In each upper rear corner of a cabinet, left and right, a part must pass 330 N downwards and 270 N away from the wall from the cabinet's side to one wall screw, set beforehand, with a 6 mm shank and a 12 mm head. Take the corner between the side's inner face and the back panel's front as datum: two 6.3 mm screws enter the side 28 mm forward, 16 mm above and below mid-height; the wall screw stands 32 mm from the side, must be free to shift 5 mm each way, and is tightened on a slotted washer 36 mm across; the underside of the cabinet's top board lies 30 mm above mid-height. A snap-on cover slides over from the front, needs a catch above and below between 13 and 19 mm forward, and must be stopped 59.5 mm from the side; 100,000 parts a year.

An angle gives the shortest path: one leg on the side, the other flat on the back under the washer. I stamp it in a progressive die from 2 mm galvanised DX51D, 50 mm high, with a 2.5 mm inner bend radius.

The wall screw goes through an 18 mm square window. The head passes, the shank can shift 6 mm each way, and while the cabinet hangs loose the head overlaps the window's top edge by 3 mm.

The outward pull bends the back leg between side and washer: 270 N × 13 mm over 33.3 mm³ gives 105 MPa with the screw centred. Full shift raises that to about 155 MPa, so it needs a test.

Holes of 6.5 mm take the side's screws. Notches 6 mm long and 2 mm deep in both edges catch the cover, and ears standing 3 mm proud at 59.5 mm stop it. The part is symmetrical about mid-height and fits either corner.

The part in FreeCAD (millimetres):

```python
"""Wall bracket. One angle serves left and right. Its window hooks over a wall screw that is set first; it lies flat on the back.
x runs from the side's inner face, y from the cabinet's front edge to the wall, z from the bracket's mid-height; the brief's datum corner is at x = 0, y = GROOVE_Y."""

import FreeCAD as App
import Part
from FreeCAD import Vector

DEPTH = 200
PITCH = 32
ROW_EDGE = 37
ROWS_Y = (ROW_EDGE, DEPTH - ROW_EDGE)
GROOVE_Y = 191
EURO_HOLE = 6.5
BRACKET_FRONT = 151
BRACKET_T, BRACKET_R, BRACKET_H, BRACKET_CORNER = 2, 2.5, 50, 3
WINDOW_X, WINDOW = 32, 18  # passes the 12 mm head of a 6 mm wall screw, and lets the cabinet shift by 6 each way
EAR_X, EAR_L, EAR_H, NOTCH_R = 59.5, 5.5, 3, 1  # the cover lies between the side and these ears
NOTCH_Y, NOTCH_L, NOTCH_DEPTH = 172, 6, 2  # its barbs click into these

X = Vector(1, 0, 0)
Y = Vector(0, 1, 0)


def edge_at(shape, x, y, z):
    """The edge with its middle at this point."""
    return next(e for e in shape.Edges if e.CenterOfMass.distanceToPoint(Vector(x, y, z)) < 1e-4)


def rounded(box, axis, radius):
    """The box with its four edges along the axis filleted."""
    return box.makeFillet(radius, [e for e in box.Edges if abs(e.Curve.Direction.dot(axis)) > 0.99])


inside = GROOVE_Y - BRACKET_T
outline = [(0, BRACKET_FRONT), (BRACKET_T, BRACKET_FRONT), (BRACKET_T, inside), (EAR_X, inside),
           (EAR_X, GROOVE_Y), (0, GROOVE_Y)]
profile = Part.makePolygon([Vector(x, y, -BRACKET_H / 2) for x, y in outline + outline[:1]])
bracket = Part.Face(profile).extrude(Vector(0, 0, BRACKET_H))
bracket = bracket.makeFillet(BRACKET_R + BRACKET_T, [edge_at(bracket, 0, GROOVE_Y, 0)])
bracket = bracket.makeFillet(BRACKET_R, [edge_at(bracket, BRACKET_T, inside, 0)])
bracket = bracket.makeFillet(
    BRACKET_CORNER, [edge_at(bracket, BRACKET_T / 2, BRACKET_FRONT, z) for z in (-BRACKET_H / 2, BRACKET_H / 2)])

ears = rounded(
    Part.makeBox(EAR_L, BRACKET_T, BRACKET_H + 2 * EAR_H, Vector(EAR_X, inside, -BRACKET_H / 2 - EAR_H)),
    Y, NOTCH_R)
window = rounded(
    Part.makeBox(WINDOW, BRACKET_T, WINDOW, Vector(WINDOW_X - WINDOW / 2, inside, -WINDOW / 2)),
    Y, BRACKET_CORNER)
holes = [Part.makeCylinder(EURO_HOLE / 2, BRACKET_T, Vector(0, ROWS_Y[1], z), X)
         for z in (-PITCH / 2, PITCH / 2)]
notches = [rounded(Part.makeBox(BRACKET_T, NOTCH_L, 2 * NOTCH_DEPTH, Vector(0, NOTCH_Y, z - NOTCH_DEPTH)), X, NOTCH_R)
           for z in (-BRACKET_H / 2, BRACKET_H / 2)]

result = bracket.fuse(ears).cut([window] + holes + notches).removeSplitter()
Part.show(result)
```
